A quadcopter's camera and Wi-Fi board travel in a pod under its leg frame. Datum: centre of the frame's deck underside; depths are measured downward, and the camera looks toward +y.

- A collar round the deck, 37 mm square inside, hangs 3.1 mm down.
- Two frame posts at x ±7, y 0 end at depth 7, with pilots for 1.7 mm screws.
- Camera: 14 x 14 x 1 mm board, back face y 5.2, centre at depth 11.5; 7 mm lens barrel reaching y 13.3.
- Wi-Fi board: 19 mm wide, 1 thick, y -6.5 to -5.5, depth 2.5 to 20.5. A heat sink behind it reaches y -12.5. It gives off up to 1.2 W.
- Both boards drop in from above, and ribs on the deck hold them down.
- The ground is 52.5 mm below the deck.
- Annual need: 40,000.

An open-topped ABS tub lets both boards drop into slots without screws, and the deck above then keeps them there. It is 35.8 x 30 mm and 23 mm deep, with a 1.1 mm wall. The top enters the collar with about 0.5 mm to spare at left and right and over 3 mm at front and back, and the floor's edge is rounded by 6.5 mm.

Pairs of grooved posts rise from the floor. Their slots are 1.3 mm wide at the mouth for 1 mm boards, and their bottoms set each board's height.

Heat from the Wi-Fi board needs a path through. Three slots in the floor let air in, and eight gills in the lens side let it out. Gills and the flared 6 mm lens hole share one wall, so a single slide forms them all.

Two hollow posts rise to the frame's posts, and 6 mm screws from below bite 5 mm. Two small nubs stand under the floor.

The part in build123d (millimetres):

```python
"""Camera pod. Here z is the height over the ground: the deck's underside lies at z 52.5, and a depth d below it at z 52.5 - d."""

import functools
import math
from build123d import *

WALL = 1.1
RIB = 1.0
DRAFT, RIB_DRAFT = 1.0, 0.6
GAP = 0.1  # between mouldings that sit in each other
CLEAR = 1.9
HEAD_ROOM = 3.6
CUP_D = 5.6
POD_FLOOR = 29.5
DECK_Z = 52.5
POD_W, POD_CORNER, POD_EDGE = 35.8, 7.5, 6.5
POD_D = 30
NUB_X, NUB_D, NUB_H = 10.6, 2.6, 3.5
POD_SCREW_X, POD_POST_TOP = 7, 45.5
LENS_Z = 41
LENS_HOLE = 6
CAMERA_W = 14
CAMERA_Y = 5.2
POD_VENTS, POD_VENT_PITCH, POD_VENT_W, POD_VENT_L = 3, 2.8, 1.5, 15  # in its floor
GILLS, GILL_X, GILL_Z, GILL_L = 4, 7.6, 43.5, 5  # in its far side
WIFI_W = 19
WIFI_Z = (32, 50)
WIFI_Y = -6.5
MODULE_T = 1
LOW = (Align.CENTER, Align.CENTER, Align.MIN)
CUT = Mode.SUBTRACT


def both(half):
    return (-half, half)


def slope(height, angle):
    return height * math.tan(math.radians(angle))


def drafted(outline, z0, z1, draft=RIB_DRAFT, mode=Mode.ADD):
    """Extrudes a sketch from z0 to z1, up or down, narrowing by the draft."""
    prism = Solid.extrude(outline.face().translate((0, 0, z0)), Vector(0, 0, z1 - z0))
    sides = [face for face in prism.faces() if abs(face.normal_at().Z) < 0.5]
    add(prism.draft(sides, Plane((0, 0, z0), z_dir=(0, 0, z1 - z0)), draft), mode=mode)


def rib(x, y, z0, z1, mode=Mode.ADD, corner=0, draft=RIB_DRAFT):
    """A drafted rib, pad or pocket between the limits x and y, with its root on z0."""
    with BuildSketch() as outline:
        with Locations((sum(x) / 2, sum(y) / 2)):
            Rectangle(abs(x[1] - x[0]), abs(y[1] - y[0]))
        if corner:
            fillet(outline.vertices(), corner)
    drafted(outline.sketch, z0, z1, draft, mode)


def post(d, z0, z1, mode=Mode.ADD, draft=RIB_DRAFT):
    """A drafted boss or cored hole that is d across at its tip, z1."""
    root = d / 2 + slope(abs(z1 - z0), draft)
    with Locations((0, 0, min(z0, z1))):
        Cone(*((root, d / 2) if z1 > z0 else (d / 2, root)), abs(z1 - z0), align=LOW, mode=mode)


def bore(d, z0, z1, lead_in=0.0):
    """A plain hole from its mouth at z0 to z1."""
    with Locations((0, 0, min(z0, z1))):
        Cylinder(d / 2, abs(z1 - z0), align=LOW, mode=CUT)
    if lead_in:
        post(d, z0, z0 + math.copysign(lead_in, z1 - z0), CUT, 45)


def screw_cup(z0, z1, hole=CLEAR):
    """A hollow post from the outer face z0 to z1, whose floor takes a screw's head."""
    way = math.copysign(1, z1 - z0)
    post(CUP_D, z0 + way * WALL / 2, z1)
    post(HEAD_ROOM, z0, z1 - way * RIB, CUT)
    bore(hole, z1, z1 - way * RIB)


def rounded(width, corner, inset=0.0, depth=None):
    with BuildSketch() as outline:
        RectangleRounded(width - 2 * inset, (depth or width) - 2 * inset, corner - inset)
    return outline.sketch


@functools.cache
def pod_body(inset=0.0):
    with BuildPart() as body:
        drafted(rounded(POD_W, POD_CORNER, inset, POD_D), DECK_Z, POD_FLOOR + inset, DRAFT)
        fillet(body.edges().group_by(Axis.Z)[0], POD_EDGE - inset)
    return body.part


@functools.cache
def make_camera_pod():
    floor = POD_FLOOR + WALL / 2
    with BuildPart() as pod:
        add(pod_body())
        add(pod_body(WALL), mode=CUT)
        with GridLocations(2 * NUB_X, 0, 2, 1):
            post(NUB_D, floor, POD_FLOOR - NUB_H, draft=2)
        with GridLocations(2 * POD_SCREW_X, 0, 2, 1):
            screw_cup(POD_FLOOR, POD_POST_TOP)
        for y, half, low in ((CAMERA_Y, CAMERA_W / 2, LENS_Z - CAMERA_W / 2), (WIFI_Y, WIFI_W / 2, WIFI_Z[0])):  # slots for both modules
            for side in (-1, 1):
                rib((side * (half - 1.2), side * (half + RIB + 2 * GAP)), (y - RIB - 2 * GAP, y + MODULE_T + RIB + 2 * GAP), floor, LENS_Z)
            rib(both(half + 2 * GAP), (y - 1.5 * GAP, y + MODULE_T + 1.5 * GAP), LENS_Z, low, CUT)
        with GridLocations(POD_VENT_PITCH, 0, POD_VENTS, 1):  # air for the Wi-Fi module
            rib(both(POD_VENT_W / 2), both(POD_VENT_L / 2), POD_FLOOR, POD_FLOOR + WALL, CUT, corner=0.5)
        with Locations(Location((0, POD_D / 2, GILL_Z), (90, 0, 0))), GridLocations(2 * GILL_X, POD_VENT_PITCH, 2, GILLS):
            rib(both(GILL_L / 2), both(POD_VENT_W / 2), 0, 2 * WALL, CUT, corner=0.5)
        with Locations(Location((0, POD_D / 2, LENS_Z), (90, 0, 0))):  # the lens looks out of the far side
            bore(LENS_HOLE, 0, 2 * WALL, 0.6)
    return pod.part


result = make_camera_pod()
```
